Elbow housing for a six-axis sheet-handling arm, 400 a year, working in oil mist. X runs along the forearm, Y is the elbow axis, Z is up; all in mm.

- Elbow reducer: seat Y−66, spigot Ø160, 16×M8 on Ø175.
- Its motor: seat Y−15, pilot Ø70, 4×M6 on Ø90, in line within 0.03.
- Forearm joint: face X228, Z100, bore Ø115, 12×M5 on Ø132.
- Roll motor plate: seat X178, M5 at Y±41, Z181 and Z206, sliding ±1.5 in Z.
- Hood: Y85, around R100 on the axis and R40 at X108, Z88.
- Rear cover: X−14, Z172, 128×124.
- Cable gland: (55,−76,152), 4×M5 on Ø72.
- Valve bracket: M6 at (74,−17,237) and (96,−17,237).
- Cable plate: M5 at (61,−10,61) and (80,−10,33).
- Two stop pads 28×30×24: Y−70, R113, 2° and 143° up from X, 18 kN each.
- Setting pin, into the upper arm at the elbow's zero: Ø8 reamed through from Y−70, at X0, Z−115.

Elbow torque peaks at 1,029 N m.

Two drives at right angles, with cables between them, ask for a hollow box joined to a barrel. The weight hangs on the arm, so it is A356. It is sand-cast round one core, parted at Y 0 with 1.5° of draft, and the box walls are 8 mm.

The 0.03 mm alignment settles the barrel. The motor's pilot bore goes right through its 18 mm wall, so it can be cut from the reducer's side in the same set-up as the reducer's bore.

Each stop pad backs onto a cast abutment. Even if the pad bore only on its flat, 16 mm wide between the rounded corners and 18 mm high above the root fillet, 18 kN would put no more than about 63 MPa on its face. The force acts 15 mm above the root, which is 28 mm wide and at least 26 mm deep, and bends it at about 86 MPa, roughly half the 165 MPa at which A356-T6 yields. The pad's screw takes none. The roots are filleted at 6 mm.

The roll motor's plate slides on four small cast pads, faced together, and its screws pass through 8 mm holes to allow the ±1.5 mm. A hole in the top wall takes a screw that pulls the plate up.

The model, in build123d:

```python
"""Elbow housing."""

import functools
import math
from collections import namedtuple
from build123d import *

Holes = namedtuple("Holes", "way level points d depth kind sink pitch", defaults=("drill", None, None))
Cycloid = namedtuple("Cycloid", "od pcd screws m body flange0 flange1 length out_d out_pcd out_screws out_m bore")
Servo = namedtuple("Servo", "frame length flange pilot pilot_h pcd m shaft shaft_l key_w key_h end_m sockets")
Belt = namedtuple("Belt", "teeth driver driven centres")
Stop = namedtuple("Stop", "way level centre r striker ends pad seat back")
CENTRE = [(0, 0)]


def polar(radius, angle, about=(0, 0)):
    return about[0] + radius * math.cos(math.radians(angle)), about[1] + radius * math.sin(math.radians(angle))


def circle_of(count, pcd, about=(0, 0), start=0):
    return [polar(pcd / 2, start + 360 * k / count, about) for k in range(count)]


def grid(us, vs):
    return [(u, v) for u in us for v in vs]


def corners(xs, ys, r):
    """The four corner circles of a rounded rectangle."""
    return [(xs[0] + r, ys[0] + r, r), (xs[1] - r, ys[0] + r, r), (xs[1] - r, ys[1] - r, r), (xs[0] + r, ys[1] - r, r)]


def flat_point(place, x=0, y=0):
    return tuple((place * Pos(x, y)).position)[:2]


def pad_places(stop):
    """The two pads of a stop on their face, each with its y away from the striker."""
    aside = OVERRUN + math.degrees(math.asin((stop.striker + stop.pad[1]) / 2 / stop.r))
    return [Pos(*stop.centre) * Rot(0, 0, angle + s * aside) * Pos(stop.r, 0) * Rot(0, 0, 90 - 90 * s) for angle, s in zip(stop.ends, (1, -1))]


def pad_taps(stop):
    return Holes(stop.way, stop.level, [flat_point(place, 0, stop.pad[1] / 2 - PAD_SCREW) for place in pad_places(stop)], 6, 14, "blind tap")


PITCH = {3: 0.5, 4: 0.7, 5: 0.8, 6: 1, 8: 1.25, 10: 1.5, 12: 1.75}
SEAT = 0.04  # milled seats over 100 across are cut to the middle of H8
LEAD_IN, SEAL_LEAD_IN = 0.5, (2.2, 20)  # for a 3 mm O-ring: length, degrees
DRAFT = 1.5
SLOPE = math.tan(math.radians(DRAFT))
ELBOW_OFFSET = 100
J4 = (0, ELBOW_OFFSET)
RANGES = dict(J1=(-155, 155), J2=(-140, 65), J3=(-75, 110), J4=(-180, 180), J5=(-115, 115), J6=(-360, 360))
ARM_PIN = 8
ELBOW_GEAR = Cycloid(190, 175, 16, 8, 160, 14, 34, 65, 130, 100, 10, 10, 36)
ROLL_PCD = 132
ROLL_BODY = 115
SERVO_80 = Servo(80, 190, 10, 70, 3, 90, 6, 19, 40, 6, 2.5, 6, (140, 140))
ROLL_BELT = Belt(65, 20, 40, 86.02)
OVERRUN, PAD_SCREW, ABUTMENT_ROOT = 2, 9.5, 6  # degrees; from the pad's back to the screw that keeps it in place; the fillet that its chamfer clears
HOLDER_PITCH = 30
CLIP_D = 10
CLIP_BAND = 2.3
CLIP_EYE = 7.5
CLIP_PLATE_T = 3
BRACKET_T = 5
RIM_SLANT = 45
BRACKET_MID = 42


def clip_axis(d):
    """From a P-clip's screw to the middle of its bundle."""
    return 0, -d / 2 - CLIP_EYE, d / 2 + CLIP_BAND


def bracket_holes(mid):
    return dict(foot=Holes("+Z", BRACKET_T, grid((-26,), (-11, 11)), 6.6, BRACKET_T),
                holder=Holes("+X", 0, grid((0,), (mid - HOLDER_PITCH / 2, mid + HOLDER_PITCH / 2)), 5, BRACKET_T, "tap"))


BRACKET_HOLES = dict(bracket_holes(BRACKET_MID), slanted=Holes("+X", 0, circle_of(2, HOLDER_PITCH, (0, BRACKET_MID), 90 + RIM_SLANT), 5, BRACKET_T, "tap"))
ELBOW_SEAT = -66
ELBOW_HALF = 70
ELBOW_ZERO_R = 115
ELBOW_STOP = Stop("-Y", -ELBOW_HALF, (0, 0), 113, 30, [-90 - a for a in RANGES["J3"]], (28, 30, 24), 18, (36, 26))
ELBOW_STOP_ROOM = corners((-150, 150), (-50, 108), 4)  # the rear abutment stays under the cover
ELBOW_REAR, ELBOW_FRONT, ELBOW_TOP, ELBOW_WALL, ELBOW_EDGE = -10, 212, 235, 8, 14
ELBOW_BARREL, ELBOW_CHIN, ELBOW_CORNER = 104, (182, 55, 30), 24
ELBOW_MOTOR, NOSE_X, NOSE_D = -15, 228, 154
ELBOW_MOTOR_WALL = 18  # the motor's seat goes right through, in line with the reducer's
HOOD_Y = 85
HOOD_LOBE = (108, 88, 40)
HOOD_RIM = [(0, 0, 100), HOOD_LOBE]
HOOD_SCREWS = [*(polar(94, a) for a in (110, 183, 255, 328)), *(polar(34, a, HOOD_LOBE) for a in (-15, 93))]
PORT = (55, 152)
PORT_Y = -76
PORT_D = 90
REAR_FACE = -14
REAR_Z = 172
REAR_COVER = (128, 124)
REAR_WINDOW = (102, 100)
REAR_PAD = corners((-REAR_COVER[0] / 2, REAR_COVER[0] / 2), (REAR_Z - REAR_COVER[1] / 2, REAR_Z + REAR_COVER[1] / 2), 14)
REAR_SCREWS = grid((-57, 57), (-42, 42))
VALVE_PAD, VALVE_PAD_D, VALVE_BRACKET = (85, 0), 82, Pos(85, 9, ELBOW_TOP + 2) * Rot(0, 0, 90)
ROLL_MOTOR_X = 170
ROLL_MOTOR_Z = ELBOW_OFFSET + ROLL_BELT.centres
ROLL_PLATE_SCREWS = grid((-41, 41), (-5, 20))
ROLL_PLATE_SEAT = ELBOW_FRONT - 4
ROLL_PLATE_T = 8
JACK_PAD_D = 24
JACK = (ROLL_MOTOR_X + ROLL_PLATE_T / 2, 0)
LEDGE_X, LEDGE_BACK, LEDGE_STOCK, LEDGE_PAD_D = ROLL_MOTOR_X + ROLL_PLATE_T, 3, 2.5, 16  # the plate slides on four pads, which are faced from the rear
LEDGE_PADS = [(y, ROLL_MOTOR_Z + z) for y, z in ROLL_PLATE_SCREWS]
LINK_Y = -7
LINK_CLIP_X = 118
LINK_PLATE_HOLES = dict(
    housing=Holes("-Z", 0, [(61, 61), (80, 33)], 5.5, CLIP_PLATE_T),
    clip=Holes("-Z", 0, [(LINK_CLIP_X, ELBOW_OFFSET + clip_axis(CLIP_D)[1])], 5, CLIP_PLATE_T, "tap"),
    earth=Holes("-Z", 0, [(94, 54), (112, 68)], 5, CLIP_PLATE_T, "tap"))
ELBOW_HOLES = dict(
    seat=Holes("-Y", -ELBOW_HALF - 2, CENTRE, ELBOW_GEAR.od + 4, ELBOW_HALF + 2 + ELBOW_SEAT, "face"),
    bore=Holes("-Y", ELBOW_SEAT, CENTRE, ELBOW_GEAR.body + SEAT, ELBOW_MOTOR - ELBOW_MOTOR_WALL - ELBOW_SEAT, "seal bore"),
    reducer=Holes("-Y", ELBOW_SEAT, circle_of(ELBOW_GEAR.screws, ELBOW_GEAR.pcd, start=11.25), 8, 18, "blind tap"),
    fixture=Holes("-Y", ELBOW_SEAT + 18, circle_of(ELBOW_GEAR.screws, ELBOW_GEAR.pcd, start=11.25)[:3], 6.6, 37),  # these go on through, to hold the casting on the mill
    buffers=pad_taps(ELBOW_STOP),
    zero=Holes("-Y", -ELBOW_HALF, [(0, -ELBOW_ZERO_R)], ARM_PIN, ELBOW_HALF + 6, "ream"),
    port=Holes("-Y", PORT_Y, [PORT], 44, 15, "bore"),
    gland=Holes("-Y", PORT_Y, circle_of(4, 72, PORT, 45), 5, 14, "tap"),
    motor_face=Holes("+Y", ELBOW_MOTOR + 3, CENTRE, 140, 3, "face"),
    motor_bore=Holes("+Y", ELBOW_MOTOR, CENTRE, SERVO_80.pilot, ELBOW_MOTOR_WALL, "bore"),
    motor=Holes("+Y", ELBOW_MOTOR, circle_of(4, SERVO_80.pcd), 6, 11.5, "blind tap"),
    plugs=Holes("+Y", ELBOW_MOTOR, circle_of(2, 108, start=135), 10, ELBOW_MOTOR_WALL, "port", None, 1),
    hood=Holes("+Y", HOOD_Y, HOOD_SCREWS, 4, 10, "blind tap"),
    link_plate=Holes("+Y", LINK_Y - CLIP_PLATE_T, LINK_PLATE_HOLES["housing"].points, 5, 11, "blind tap", (15, 3)),
    roll_bore=Holes("+X", NOSE_X, [J4], ROLL_BODY + SEAT, 12, "bore"),
    roll=Holes("+X", NOSE_X, circle_of(12, ROLL_PCD, J4), 5, 14, "blind tap"),
    nose_fixture=Holes("+X", NOSE_X - 14, circle_of(12, ROLL_PCD, J4)[2:5], 4.2, 11),  # these go on through as well
    plate=Holes("+X", ROLL_PLATE_SEAT, LEDGE_PADS, 8, ROLL_PLATE_SEAT - LEDGE_X, sink=(18, 8)),  # wide, to tension the belt
    plate_pads=Holes("-X", LEDGE_X - LEDGE_STOCK, LEDGE_PADS, LEDGE_PAD_D + 3, LEDGE_STOCK, "face"),
    jack=Holes("+Z", ELBOW_TOP + 2, [JACK], 4.5, ELBOW_WALL + 3),
    cover=Holes("-X", REAR_FACE, [(y, REAR_Z + z) for y, z in REAR_SCREWS], 4, 9, "blind tap"),
    valve=Holes("+Z", ELBOW_TOP + 2, [tuple((VALVE_BRACKET * Pos(*p)).position)[:2] for p in BRACKET_HOLES["foot"].points], 6, 11, "tap"))
WAYS = {"+X": (1, 0, 0), "-X": (-1, 0, 0), "+Y": (0, 1, 0), "-Y": (0, -1, 0), "+Z": (0, 0, 1), "-Z": (0, 0, -1)}
CUT = Mode.SUBTRACT
PORT_THREAD = 8


def spot(way, level, point=(0, 0)):
    """A place on a face, with its z looking out of the face."""
    where = list(point[:2])
    where.insert("XYZ".index(way[1]), level)
    return Plane(where, x_dir=(0, 1, 0) if way[1] == "X" else (1, 0, 0), z_dir=WAYS[way]).location


def side(y):
    """The plane at y, with sketch coordinates x and z."""
    return Plane.XZ.offset(-y)


def rod(axis, point, d, start, end, draft=0):
    """A cylinder along an axis, or a cone that narrows from start to end by its draft."""
    plane, length = Plane(spot(("+" if end > start else "-") + axis, start, point)), abs(end - start)
    if draft:
        return Solid.make_cone(d / 2, d / 2 - length * math.tan(math.radians(draft)), length, plane)
    return Solid.make_cylinder(d / 2, length, plane)


def block(xs, ys, zs):
    return Solid.make_box(*(abs(b - a) for a, b in (xs, ys, zs)), Plane((min(xs), min(ys), min(zs))))


def spun(profile, place=Location()):
    """A solid of revolution through (diameter, z) points."""
    return place * Solid.revolve(Face(Wire.make_polygon([(d / 2, 0, z) for d, z in profile])), 360, Axis.Z)


def wrap(circles, grow=0):
    """The face inside a band that is drawn anticlockwise round circles (x, y, radius)."""
    circles = [(x, y, r + grow) for x, y, r in circles]
    normals = [math.degrees(math.atan2(b[1] - a[1], b[0] - a[0]) - math.acos((a[2] - b[2]) / math.dist(a[:2], b[:2]))) for a, b in zip(circles, circles[1:] + circles[:1])]
    edges = []
    for k, c in enumerate(circles):
        come, go, after = normals[k - 1], normals[k], circles[(k + 1) % len(circles)]
        edges.append(Edge.make_three_point_arc(*(polar(c[2], a, c) for a in (come, come + (go - come) % 360 / 2, go))))
        edges.append(Edge.make_line(polar(c[2], go, c), polar(after[2], go, after)))
    return Face(Wire(edges))


def slab(circles, levels, plane=side):
    """A solid through the same outline at several (level, growth): drafted, stepped or bevelled."""
    return Solid.make_loft([plane(level) * wrap(circles, grow).outer_wire() for level, grow in levels], ruled=True)


def drafted(circles, back, front, edge=0, grow=0):
    """An outline in x and z, drawn from the parting at y = 0 to both sides, with rounded edges."""
    with BuildPart() as shape:
        for way, depth in ((-1, back), (1, front)):
            face = side(0) * wrap(circles, grow)
            extrude(face if face.normal_at().Y * way > 0 else -face, depth, taper=DRAFT)
        if edge:
            ends = shape.edges().group_by(Axis.Y)
            fillet(ends[0] + ends[-1], edge)
    return shape.part


def pitch_of(holes):
    return holes.pitch or PITCH[holes.d]


def drill(*groups, frames=(Location(),)):
    """Cuts groups of holes out of the piece that is being built."""
    for h in groups:
        if h.kind == "blind tap":
            core, end = h.d - pitch_of(h), h.depth + 2 * pitch_of(h)
            profile = [(h.d, 0), (h.d, -h.depth), (core, -h.depth), (core, -end), (0, -end - 0.18 * core)]
        elif h.kind == "port":
            core = h.d - pitch_of(h)
            profile = [(h.d, 0), (h.d, -PORT_THREAD), (core, -PORT_THREAD), (core, -h.depth), (0, -h.depth - 0.18 * core)]
        elif h.kind == "blind ream":
            profile = [(h.d, 0), (h.d, -h.depth), (h.d - 0.2, -h.depth), (h.d - 0.2, -h.depth - 1), (0, -h.depth - 1 - 0.18 * h.d)]
        elif "bore" in h.kind:
            long, angle = SEAL_LEAD_IN if h.kind == "seal bore" else (LEAD_IN, 45)
            profile = [(h.d + 2 * long * math.tan(math.radians(angle)), 0), (h.d, -long), (h.d, -h.depth), (0, -h.depth)]
        else:
            profile = [(h.d, 0), (h.d, -h.depth), (0, -h.depth - 0.18 * h.d * (h.kind == "blind"))]
        mouth = [(0, h.sink[1]), h.sink, (h.sink[0], 0)] if h.sink else [(0, 0)]
        add([spun(mouth + profile, frame * spot(h.way, h.level, p)) for frame in frames for p in h.points], mode=CUT)


def across(x):
    return Plane.YZ.offset(x)


def level(z):
    return Plane.XY.offset(z)


def abutments(stop, room):
    """A ramped lug with a blended root behind each stop pad, and the ear that both stand on; they sweep inward with the rim."""
    (wide, long, high), corner, sweep, shapes = stop.pad, 6, 0.4, []
    half, front, heel = wide / 2 - corner, long / 2 + corner, long / 2 + stop.back[0]
    inner, outer = (back - 2 * corner for back in stop.back)
    foot = [(half, front), (half - sweep / 2 * outer, front + outer), (-half - sweep * inner, front + inner), (-half, front)]
    ear = [*((x, corner - long / 2, corner + 2) for x in (-half - 18, half)), *((x, y, corner + ABUTMENT_ROOT + 2) for x, y in foot[:3])]
    for place, s in zip(pad_places(stop), (1, -1)):
        frame = spot(stop.way, stop.level) * place
        with BuildPart() as lug:
            add(drafted([(*flat_point(place, s * x, y), r) for x, y, r in ear[::s]], -stop.level, 6))
            add(frame * slab([(s * x, y, corner) for x, y in foot[::s]], [(z, -z * SLOPE) for z in (-ABUTMENT_ROOT, high)], level))
            fillet(lug.edges(Select.NEW), ABUTMENT_ROOT)
            with BuildSketch(frame * Plane.YZ.location):
                Polygon((heel, 2 * ABUTMENT_ROOT), (heel, high), (heel - 0.45 * stop.back[0], high), align=None)
            extrude(amount=stop.r, both=True, mode=CUT)
            add(drafted(room, stop.r, stop.r), mode=Mode.INTERSECT)
        shapes.append(lug.part)
    return shapes


def elbow_body(inset, edge):
    """The barrel round J3 and the box round J4."""
    half = ELBOW_HALF - inset
    with BuildPart() as shape:
        add(drafted([(0, 0, ELBOW_BARREL), (ELBOW_CHIN[0] - 8, *ELBOW_CHIN[1:]), (100, 120, 40)], half, half, edge, -inset))
        add(drafted(corners((ELBOW_REAR, ELBOW_FRONT), (45, ELBOW_TOP), ELBOW_CORNER), half, half, edge, -inset))
    return shape.part


@functools.cache
def elbow_skin():
    with BuildPart() as skin:
        add(elbow_body(0, ELBOW_EDGE))
        add(rod("Y", (0, 0), 2 * ELBOW_BARREL - 4, -40, -ELBOW_HALF, DRAFT))
        add(abutments(ELBOW_STOP, ELBOW_STOP_ROOM))
        add(drafted([(0, -90, 22), (0, -ELBOW_ZERO_R, 11)], ELBOW_HALF, 6))
        add(slab(HOOD_RIM, [(0, SLOPE * HOOD_Y), (HOOD_Y, 0)]))
        add(spun([(0, 150), (120, 150), (NOSE_D, 192), (NOSE_D, NOSE_X), (0, NOSE_X)], spot("+X", 0, J4)))
        add(rod("Y", PORT, PORT_D + 8, -60, PORT_Y, 10))
        add(slab(REAR_PAD, [(REAR_FACE, -1), (ELBOW_REAR + 30, -1)], across))
        add([rod("Z", centre, d, ELBOW_TOP - 4, ELBOW_TOP + 2, 20) for centre, d in ((VALVE_PAD, VALVE_PAD_D), (JACK, JACK_PAD_D))])
    return skin.part


@functools.cache
def elbow_room():
    with BuildPart() as room:
        add(elbow_body(ELBOW_WALL, ELBOW_EDGE - ELBOW_WALL))
        add(slab(HOOD_RIM, [(20, -15), (HOOD_Y + 1, -13)]))
        add(rod("Y", (0, 0), 2 * ELBOW_BARREL - 10, -ELBOW_HALF, ELBOW_MOTOR + 3), mode=CUT)  # barrel and wall of the elbow drive
        add(rod("Y", flat_point(pad_places(ELBOW_STOP)[0], -16, 24), 80, -ELBOW_HALF, 26 - ELBOW_HALF), mode=CUT)  # backs the front stop
        add([rod("Y", p, 13, ELBOW_MOTOR, LINK_Y) for p in ELBOW_HOLES["link_plate"].points], mode=CUT)
        add(rod("Y", (0, 0), ELBOW_GEAR.body - 6, -ELBOW_HALF - 1, ELBOW_MOTOR - ELBOW_MOTOR_WALL))
        add(rod("Y", (0, 0), SERVO_80.pilot - 8, -40, 0))
        add(rod("Y", PORT, 38, -50, PORT_Y - 1))
        add(rod("X", J4, ROLL_BODY - 8, 180, NOSE_X + 1))
        for s in (-1, 1):  # ledges of the roll motor's plate
            add(block((LEDGE_X + LEDGE_BACK, ELBOW_FRONT), (32 * s, ELBOW_HALF * s), (ROLL_MOTOR_Z - 15, ELBOW_TOP)), mode=CUT)
        add([rod("X", p, LEDGE_PAD_D, LEDGE_X + LEDGE_BACK, LEDGE_X - LEDGE_STOCK) for p in LEDGE_PADS], mode=CUT)
        add(slab(corners((-REAR_WINDOW[0] / 2, REAR_WINDOW[0] / 2), (REAR_Z - REAR_WINDOW[1] / 2, REAR_Z + REAR_WINDOW[1] / 2), 8), [(REAR_FACE - 1, 0), (30, 0)], across))
        for point in ELBOW_HOLES["cover"].points:
            add(rod("X", (math.copysign(59, point[0]), point[1]), 15, REAR_FACE, 6), mode=CUT)
    return room.part


with BuildPart() as elbow:
    add(elbow_skin())
    add(elbow_room(), mode=CUT)
    drill(*ELBOW_HOLES.values())

result = elbow.part
```
